At the tip of a boom arm, a rotary actuator is bolted to the end of a square tube. This part closes the tube and takes the actuator. One per machine, six a year.

Everything is centred on the arm's axis. The tube is 180 mm square outside, with 8 mm walls and 12 mm corner radii. The actuator's body is 150 mm in diameter and lies inside the tube. Its flange is 180 mm square and 20 mm thick, with four M16 × 40 bolts on a 136 mm square, put in from the front. Nobody can hold a nut behind them.

The load is 9.8 kN, 370 mm ahead of the flange's back face, together with a torque of 2.8 kNm about the axis.

With no access behind, the threads must be in this plate. The bolts reach 20 mm past the flange, so the plate is 20 mm thick and uses all of that: 1.25 times the bolt's diameter.

The load makes 9.8 × 0.37 = 3.6 kNm. Shared by the two upper bolts, 158 mm above the lower edge, that is about 11.5 kN each. The torque adds 2.8 / (4 × 0.096) = 7.3 kN in shear. Both are small for M16.

The outline repeats the tube's, 180 mm square with 12 mm corners, so tube, plate and flange end flush. The opening is 152 mm, which clears the body by 1 mm all round. It leaves 14 mm of steel at the middle of each side, directly in front of the tube's wall.

S355 plate, cut, tapped, welded to the tube and painted.

The part in FreeCAD (millimetres):

```python
"""Nose end."""

import FreeCAD as App
import Part
from FreeCAD import Vector

SIDES = (-1, 1)
CORNER = 1.5  # outside radius, in walls
NOSE = (180, 180, 8)  # w, h, wall
LUG_T = 20
ROLL_D = 150
ROLL_BOLTS = 136
ROLL_BOLT = 16


def corners(w, h):
    return [(a * w / 2, b * h / 2) for a in SIDES for b in SIDES]


def oblong(w, h, thickness, radius):
    box = Part.makeBox(w, h, thickness, Vector(-w / 2, -h / 2, 0))
    upright = [e for e in box.Edges if e.BoundBox.ZLength > thickness / 2]
    return box.makeFillet(radius, upright)


def sized(points, d):
    return [(x, y, d) for x, y in points]


w, h, wall = NOSE
thickness = LUG_T
holes = sized(corners(ROLL_BOLTS, ROLL_BOLTS), ROLL_BOLT) + [(0, 0, ROLL_D + 2)]

part = oblong(w, h, thickness, CORNER * wall)
for x, y, d in holes:
    part = part.cut(Part.makeCylinder(d / 2, thickness + 2, Vector(x, y, -1)))

result = part
Part.show(result)
```
